Between the heat sink and the sample block of a thermal cycler lie six Peltier modules. This part keeps them in place and forms the floor of the spill moat round the block.

Datum: the block's axis, Z = 0 on the sink's shoulder.

- **Sink:** 176 mm long; three pads, 30 x 65 mm at X 0 and ±36, rise to Z 4.1. M4 threads at X ±80, Y ±35.
- **Modules:** two on each pad, 30 x 30 mm, Z 4.3 to 8.3. Leads run between the two rows and drop beside the pads.
- **Clamp screws, M3:** twelve, four to a pad: at Y ±34.5 on its centre line, and at Y 0, 9 mm to either side of that line.
- **Chamber gaskets:** three 3 mm sponge rings, 104 x 73 inside, 114 x 82 outside, each squeezed to 2 mm. Two lie below the part, one above, under the block at Z 8.5.
- **Moat gasket:** 137 x 98 inside, 147 x 108 outside, presses from above.

The block reaches 99 °C and the sink 70 °C. Spills and 70% ethanol lie on top. 3,000 a year.

The stack fixes the thickness: 8.5 mm from shoulder to block, less three gaskets at 2 mm, leaves 2.5 mm. The part is wet on top and close to a 99 °C block, so I mould it in PPS-GF40, which resists heat and ethanol and stays stiff between its screws.

The plate is 170 x 110 mm, enough to carry the moat gasket and keep the four screws outside it, in the dry.

Three windows, 30.4 x 65.4 mm, each hold two modules with 0.2 mm of play at the outer edges. A 4 mm wide slot lengthens each window to 73 mm and clears the clamp screws at Y ±34.5; the other six pass between the modules. In the middle, an opening 8 mm wide cuts through the webs between the windows, so that the leads can cross and drop. These openings stay within the gaskets' 104 x 73 mm.

Under each screw a 9 mm boss reaches down 4 mm to the sink. It stops the plate there, so the two lower gaskets are squeezed to 2 mm however hard the screws are tightened.

The model, in CadQuery:

```python
"""Retainer. Floor of the moat. Its windows locate the modules, and it lies between the gaskets that close their chamber.

Z = 0 is the plate's underside, 4 mm above the sink's shoulder. BLOCK_TOP and the names in _Z are heights above the bench.
"""

import math
import cadquery as cq

SIDES = (-1, 1)


def pairs(x, *others):
    """Places left and right of the middle."""
    return [(s * x, other) for other in others for s in SIDES]


M4_CLEAR = 4.5
BLOCK_TOP = 190
BLOCK_H = 13
BLOCK_Z = BLOCK_TOP - BLOCK_H
MODULE = 30
MODULE_PITCH = (36, 35)
COLUMN_XS = [i * MODULE_PITCH[0] for i in (-1, 0, 1)]
PAD = (MODULE, MODULE + MODULE_PITCH[1])
GASKET_T = 3
SQUEEZED = 2 / 3
SEALED = (104, 73)
RETAINER, RETAINER_T, RETAINER_SCREWS = (170, 110), 2.5, pairs(80, -35, 35)
MOAT_Z = BLOCK_Z - SQUEEZED * GASKET_T
RETAINER_Z = MOAT_Z - RETAINER_T
LEAD_Z = RETAINER_Z - SQUEEZED * GASKET_T  # the leads leave between two gaskets
SHOULDER_Z = LEAD_Z - SQUEEZED * GASKET_T


def peg(d, h, draft=0.5):
    """A drafted boss or core pin, d across at its root on z = 0; a negative h hangs it."""
    tip = d / 2 - abs(h) * math.tan(math.radians(draft))
    return cq.Solid.makeCone(d / 2, tip, abs(h), cq.Vector(0, 0, 0), cq.Vector(0, 0, h))


def grown(size, by):
    return size[0] + 2 * by, size[1] + 2 * by


columns = [(x, 0) for x in COLUMN_XS]
windows = (
    cq.Workplane("XY")
    .pushPoints(columns)
    .rect(*grown(PAD, 0.2))
    .extrude(RETAINER_T)
    .edges("|Z")
    .fillet(0.5)
)
slots = cq.Workplane("XY").pushPoints(columns).slot2D(SEALED[1], 4, 90).extrude(RETAINER_T)
passage = cq.Workplane("XY").rect(2 * MODULE_PITCH[0], MODULE_PITCH[1] - MODULE + 3).extrude(RETAINER_T)

# these stand on the sink and set the gaskets' squeeze
shoulder = peg(9, SHOULDER_Z - RETAINER_Z)
shoulders = cq.Workplane("XY").pushPoints(RETAINER_SCREWS).eachpoint(lambda loc: shoulder.moved(loc))

retainer = (
    cq.Workplane("XY")
    .rect(*RETAINER)
    .extrude(RETAINER_T)
    .edges("|Z")
    .fillet(6)
    .cut(windows)
    .cut(slots)
    .cut(passage)
    .union(shoulders)
    .faces(">Z")
    .workplane(origin=(0, 0, 0))
    .pushPoints(RETAINER_SCREWS)
    .hole(M4_CLEAR)
)

result = retainer
```
